- Holds a warning flasher and an ultrasonic ranger at a rover's front, both facing straight ahead, and closes the hull there against rain.
- Datum: top middle of the arch described below, in the plane of the front wall's face, which leans forward 38°. "Down" is along that slope.
- An arch of tube, 40 mm deep, stands on the face. Its opening starts 25 mm down, 133 mm wide, widens to 286 mm at 75 mm down, then runs straight.
- Behind it the 3 mm wall begins 85 mm down; above that the hull is open for cables. The wall can be reached from inside.
- Flasher: 122 x 34 mm, centre 70 mm vertically below the datum, two screws 100 mm apart, lead 25 mm to the right of its middle.
- Ranger: M22 thread and nut, same height, 82 mm to the left.
- A battery lies 108 mm vertically below the datum and lifts a few millimetres when removed.
- 100 a year.

The shape is a wedge: an upright panel in front, a leaning back, and an outline that follows the arch. Folding it would leave many seams, and 100 a year don't repay a mould, so it is sintered in PA12 and dyed black, with 2.5 mm walls.

The outline stays 1.4 mm inside the arch all round. A 2 mm sponge strip fills that gap at 30% squeeze and takes up the print's scatter. The back is open where the hull is open, so cables pass straight in; lower down a 2.5 mm flange lies on the wall. Four bosses there take 3.5 mm thread-forming screws from inside, out of reach of idle hands.

The panel has a 22.4 mm hole for the ranger, 9 mm for the flasher's lead and two bosses for its screws. The underside is level, 101 mm below the datum, and leaves the battery room to lift.

The model, in build123d:

```python
"""Lamp housing, drawn in its place on the rover: x to the rover's left, y to its tail, z up from the ground.

The brief's datum is at (0, -205, 407). The arch is called hood here.
"""

from math import radians, tan
from build123d import *

RIGHT, LEFT = SIDES = (-1, 1)
ALONG_X = Plane.YZ.location
PLATE = 3
PILOT = 2.8  # for 3.5 mm thread-forming screws
NOSE_Y, NOSE_Z, LEAN = -205, 407, 38
HOOD_TOP = 74
HOOD_HALF = 168
HOOD_SLOPE = 33
HOOD_THICK = 25
HOOD_KNEE = (HOOD_HALF - HOOD_TOP) * tan(radians(HOOD_SLOPE))
WALL_TOP = 85  # down the slope from the hood's crown
PANEL_Y, CHIN_Z, LAMP_Z, RANGER_X = -198, 306, 337, 82
FLASHER_HOLES = 100
FLASHER_LEAD = -25
LAMP_GAP = 1.4
CUT, COMMON = Mode.SUBTRACT, Mode.INTERSECT
FLIP = Rot(180, 0, 0)
NOSE = Pos(0, NOSE_Y, NOSE_Z) * Rot(90 + LEAN, 0, 0)


def up(z):
    return Pos(0, 0, z)


def shifted(places, z, turn=Location()):
    return [place * up(z) * turn for place in places]


LAMP_SCREWS = [NOSE * Pos(x, -103, -PLATE) * FLIP for x in (-105, -50, 50, 105)]
FLASHER, RANGER = (Pos(x, PANEL_Y, LAMP_Z) * Rot(90, 0, 0) for x in (0, RANGER_X))
FLASHER_SCREWS = [FLASHER * Pos(side * FLASHER_HOLES / 2, 0, 5) for side in SIDES]


def outline(points, place=Location()):
    """A face through (x, y) corners; a third number rounds that corner."""
    with BuildSketch(mode=Mode.PRIVATE) as sketch:
        Polygon(*[p[:2] for p in points], align=None)
        for x, y, radius in (p for p in points if len(p) > 2):
            fillet(sketch.vertices().sort_by_distance((x, y, 0))[0], radius)
    return place * sketch.face()


def prism(points, z0, z1, place=Location(), mode=Mode.ADD):
    extrude(outline(points, place * up(z0)), z1 - z0, dir=Plane(place).z_dir, mode=mode)


def block(x0, x1, y0, y1, z0, z1, r=0, place=Location(), mode=Mode.ADD):
    prism([(x, y, r) if r else (x, y) for x, y in ((x0, y0), (x1, y0), (x1, y1), (x0, y1))], z0, z1, place, mode)


def boss(d, z0, z1, *places, mode=Mode.ADD):
    with Locations(*shifted(places or [Location()], (z0 + z1) / 2)):
        Cylinder(d / 2, z1 - z0, mode=mode)


def hole(d, z0, z1, *places):
    boss(d, z0, z1, *places, mode=CUT)


def both_halves(points):
    return points + [(-p[0], *p[1:]) for p in points[::-1]]


def hood_opening(inset):
    deep = HOOD_THICK + inset
    return both_halves([(HOOD_TOP - deep * tan(radians(HOOD_SLOPE / 2)), -deep),
                        (HOOD_HALF - deep, -HOOD_KNEE - deep * tan(radians(45 - HOOD_SLOPE / 2))), (HOOD_HALF - deep, -140)])


wall = 2.5
with BuildPart() as room:
    prism(hood_opening(LAMP_GAP + wall), -1, 90, NOSE)
    block(-200, 200, PANEL_Y + wall, 0, CHIN_Z + wall, 500, mode=COMMON)
    block(-200, 200, -150, -WALL_TOP - 2, -2, wall, place=NOSE, mode=CUT)
    hole(10, -PLATE - 12, 0, *LAMP_SCREWS)
    hole(9, -15, 0, *FLASHER_SCREWS)
with BuildPart() as housing:
    prism(hood_opening(LAMP_GAP), 0, 90, NOSE)
    prism([(PANEL_Y, CHIN_Z, 4), (0, CHIN_Z), (0, 500), (PANEL_Y, 500)], -200, 200, ALONG_X, COMMON)
    add(room.part, mode=CUT)
    hole(PILOT, -PLATE - 13, 0, *LAMP_SCREWS)
    hole(PILOT, -16, 0, *FLASHER_SCREWS)
    hole(9, -4, 0, FLASHER * Pos(FLASHER_LEAD, 0))
    hole(22.4, -4, 0, RANGER)

result = housing.part
```
